Each arm of a hexacopter plugs into a two-part block at the frame's centre. This is the upper part. Datum: the arm's axis below the lock screw, x outward, z up.

- The lower part meets it at z = 0. A 2 mm centre plate lies on it at z = 15, with a 24 mm window round the lock screw, whose head and 6 mm washer rest on this part.
- Four M3 screws come up from below to z = 8, and four more come down through the plate to z = 9, all at x = ±14, y = ±16.
- Two 3 mm dowels stand 3 mm out of the lower part at (0, ±16).
- The arm ends in a 25.4 mm journal that slides in from outside and lies from x = −17 to 14.5. It must stop there.
- An M3 lock screw at the datum pulls the journal upwards with 1.7 kN. The arm's bending reaches 12 N m at the journal's outer end.
- Motor leads leave inwards through at least 18 mm.
- Keep within 42 × 42 mm in plan.
- 900 a year, for outdoor use.

The journal is pulled against this part, so the seat must be stiff and accurate: aluminium 6061-T6, milled and anodised.

The seat is 25.5 mm in diameter, which gives the journal 0.1 mm to slide. It ends at a 2 mm wall that stops the arm, with a 20 mm opening for the leads. Above the seat 2.25 mm of metal remains, and the lock screw passes through it in a 3.4 mm hole. Its 1.7 kN acts 14.5 mm from the journal's outer end and so holds 24 N m, twice the load.

The four corner holes are tapped M3 right through. One thread serves the screws from both sides, whose tips stay 1 mm apart. The dowel holes are 3.05 mm, an easy sliding fit.

Pockets 10 mm deep in both flanks, between the screws, take out metal that carries little. The block is 38 × 38 mm.

The part in FreeCAD (millimetres):

```python
"""Upper root clamp. Its corner holes are tapped right through, for a screw from each plate."""

import FreeCAD as App
import Part
from FreeCAD import Vector

BAY = 30  # between the centre plates
M3 = 3
MOUTH_D = 3.6  # the countersunk lead-in of a screw's hole in metal
ROOT_SCREWS_ALONG, CLAMP_SCREWS_ACROSS = 28, 32
ROOT_L, ROOT_W, ROOT_CORNER_R, SEAM_CHAMFER = 38, 38, 2, 0.3
ROOT_SEAT_D, ROOT_SEAT_L, WIRE_WAY_D, LEAD_IN = 25.5, 36, 20, 0.5
POCKET_L, POCKET_Y, POCKET_DEPTH, POCKET_R = 21, 13, 10, 3.5  # lighten both flanks of each half
LOCK_HOLE_D = 3.4
DOWEL_CHAMFER = 0.3
DOWEL_SLIDE_D = 3.05
DOWELS = [(0, k * CLAMP_SCREWS_ACROSS / 2) for k in (-1, 1)]

X, Z = Vector(1, 0, 0), Vector(0, 0, 1)


def four(x, y):
    return [(x, y), (-x, y), (-x, -y), (x, -y)]


CLAMP_SCREWS = four(ROOT_SCREWS_ALONG / 2, CLAMP_SCREWS_ACROSS / 2)


def rounded_block(length, width, height, radius, corner):
    block = Part.makeBox(length, width, height, corner)
    upright = [e for e in block.Edges if abs(e.Vertexes[0].Z - e.Vertexes[1].Z) > height / 2]
    return block.makeFillet(radius, upright)


def lead_in(hole_r, mouth_r, mouth, direction):
    """A 90 degree countersink, down to the hole's own radius."""
    return Part.makeCone(mouth_r, hole_r, mouth_r - hole_r, mouth, direction)


def countersunk_hole(hole_r, mouth_r, depth, mouth, direction):
    hole = Part.makeCylinder(hole_r, depth, mouth, direction)
    return hole.fuse(lead_in(hole_r, mouth_r, mouth, direction))


def flank_pocket():
    """It is open to the flank."""
    corner = Vector(-POCKET_L / 2, POCKET_Y, BAY / 2 - POCKET_DEPTH)
    return rounded_block(POCKET_L, 4 * POCKET_R, POCKET_DEPTH, POCKET_R, corner)


def root_half(screw_hole_d, dowel_hole_d):
    """Half a root clamp over the tube's axis, x outward, with the face for its centre plate on top."""
    half = rounded_block(ROOT_L, ROOT_W, BAY / 2, ROOT_CORNER_R, Vector(-ROOT_L / 2, -ROOT_W / 2, 0))
    half = half.makeChamfer(SEAM_CHAMFER, [e for e in half.Edges if e.CenterOfMass.z < 0.001])

    pocket = flank_pocket()
    half = half.cut(pocket).cut(pocket.rotated(Vector(0, 0, 0), Z, 180))

    end = Vector(ROOT_L / 2, 0, 0)
    half = half.cut(countersunk_hole(ROOT_SEAT_D / 2, ROOT_SEAT_D / 2 + LEAD_IN, ROOT_SEAT_L, end, -X))
    half = half.cut(Part.makeCylinder(WIRE_WAY_D / 2, ROOT_L, end, -X))

    for x, y in CLAMP_SCREWS:
        half = half.cut(countersunk_hole(screw_hole_d / 2, MOUTH_D / 2, BAY / 2, Vector(x, y, BAY / 2), -Z))
        half = half.cut(lead_in(screw_hole_d / 2, MOUTH_D / 2, Vector(x, y, 0), Z))
    for x, y in DOWELS:
        half = half.cut(
            countersunk_hole(dowel_hole_d / 2, dowel_hole_d / 2 + DOWEL_CHAMFER, BAY / 2, Vector(x, y, 0), Z)
        )
    return half


clamp = root_half(M3, DOWEL_SLIDE_D)
clamp = clamp.cut(countersunk_hole(LOCK_HOLE_D / 2, MOUTH_D / 2, BAY / 2, Vector(0, 0, BAY / 2), -Z))

result = clamp.removeSplitter()
Part.show(result)
```
